A ribbed belt drives a band saw's lower wheel at two speeds. This is the large pulley, fixed to the back of that wheel. Distances run rearward from the wheel's seating face.
- Wheel: spigot 43.96 mm across and 4 mm high; three M6 threads, evenly spaced on a 42 mm radius.
- Motor pulley: 1,400 rpm, steps of 35 and 55 mm diameter, their middles at 9 and 24 mm. Shaft centres are 131 mm.
- One belt, section PJ with six ribs and about 534 mm long, serves both steps.
- Wheel speeds: 320 to 450 rpm and 590 to 770 rpm.
- The motor gives 5.1 N m, and 9 N m at its peak.
- The shaft's bearing housing, 63 mm across, begins at 14 mm. Its ribs begin at 43 mm.
- Yearly need: 3,000.

Two steps have to give two speeds with one belt length. Diameters of 128 and 114 mm turn the wheel at 1,400 x 35 / 128 = 383 rpm and 1,400 x 55 / 114 = 675 rpm. At 131 mm centres both need about 534 mm of belt.

The bearing housing stands where a solid pulley would be. I therefore make the pulley a dish, open to the rear, about 100 mm across inside. It reaches over the housing, and the wheel can sit close to its bearing. A gravity die casting in A356 gives the dish directly; the grooves and the 44 mm bore are turned. About 3.8 mm of metal remains under the last groove.

The 6 mm web lies on the wheel and is centred by the spigot. Three M6 screws pass through 6.6 mm holes. At the highest torque, 9 x 128 / 35 = 32.9 N m, each takes 32,900 / (3 x 42) = 261 N. Their heads end before the housing begins.

The part in OpenSCAD (millimetres):

```openscad
// Wheel pulley. The wheel's seating face lies at y = 15, and y runs rearward.

$fn = 96;

HUB_BACK = 15;
PULLEY_SPIGOT = 44;
STEP_YS = [24, 39];
WHEEL_STEPS = [128, 114];
RIBS = 6;
RIB_PITCH = 2.34;
RIB_DEPTH = 2;
PULLEY_WEB_Y = 21;
PULLEY_SCREW_R = 42;
PULLEY_SCREW_ANGLES = [14, 134, 254];
STEP_EDGE = (STEP_YS[0] + STEP_YS[1]) / 2;
STEP_END = STEP_YS[1] + 7.5;
eps = 0.01;

function rib_places(middle) = [for (k = [0 : RIBS - 1]) middle + (k - (RIBS - 1) / 2) * RIB_PITCH];

function rib_width(depth) = RIB_PITCH - 0.4 - 2 * depth * tan(20);

// Corners [radius, y] of the 40 degree PJ grooves on one step.
function ribbed(d, middle, depth = RIB_DEPTH) =
    let (mouth = rib_width(0) / 2, root = rib_width(depth) / 2)
    [for (y = rib_places(middle)) each [
        [d / 2, y - mouth],
        [d / 2 - depth, y - root],
        [d / 2 - depth, y + root],
        [d / 2, y + mouth]
    ]];

// Corners of the wheel pulley's cast inside, from its mouth.
function pulley_hollow(end, fillet = 2.5, steps = 16) =
    let (
        r = WHEEL_STEPS[1] / 2 - 7,
        draft = atan(1 / 20),
        centre = [r + fillet / 20 - fillet / cos(draft), PULLEY_WEB_Y + fillet]
    )
    [
        [r + (end - PULLEY_WEB_Y) / 20, end],
        for (i = [0 : steps])
            let (a = -draft - (90 - draft) * i / steps)
            centre + fillet * [cos(a), sin(a)]
    ];

slow = WHEEL_STEPS[0];
fast = WHEEL_STEPS[1];

module pulley_profile() {
    polygon([
        [PULLEY_SPIGOT / 2, HUB_BACK],
        [slow / 2 - 0.5, HUB_BACK],
        [slow / 2, HUB_BACK + 0.5],
        each ribbed(slow, STEP_YS[0]),
        [slow / 2, STEP_EDGE],
        [fast / 2, STEP_EDGE],
        each ribbed(fast, STEP_YS[1]),
        [fast / 2, STEP_END - 0.5],
        [fast / 2 - 0.5, STEP_END],
        each pulley_hollow(STEP_END),
        [PULLEY_SPIGOT / 2, PULLEY_WEB_Y]
    ]);
}

module pulley() {
    // The pulley's axis lies along y.
    rotate([-90, 0, 0])
        difference() {
            rotate_extrude($fn = 240) pulley_profile();
            for (angle = PULLEY_SCREW_ANGLES)
                rotate(-angle)
                    translate([PULLEY_SCREW_R, 0, HUB_BACK - eps])
                        cylinder(d = 6.6, h = PULLEY_WEB_Y - HUB_BACK + 2 * eps);
        }
}

pulley();
```
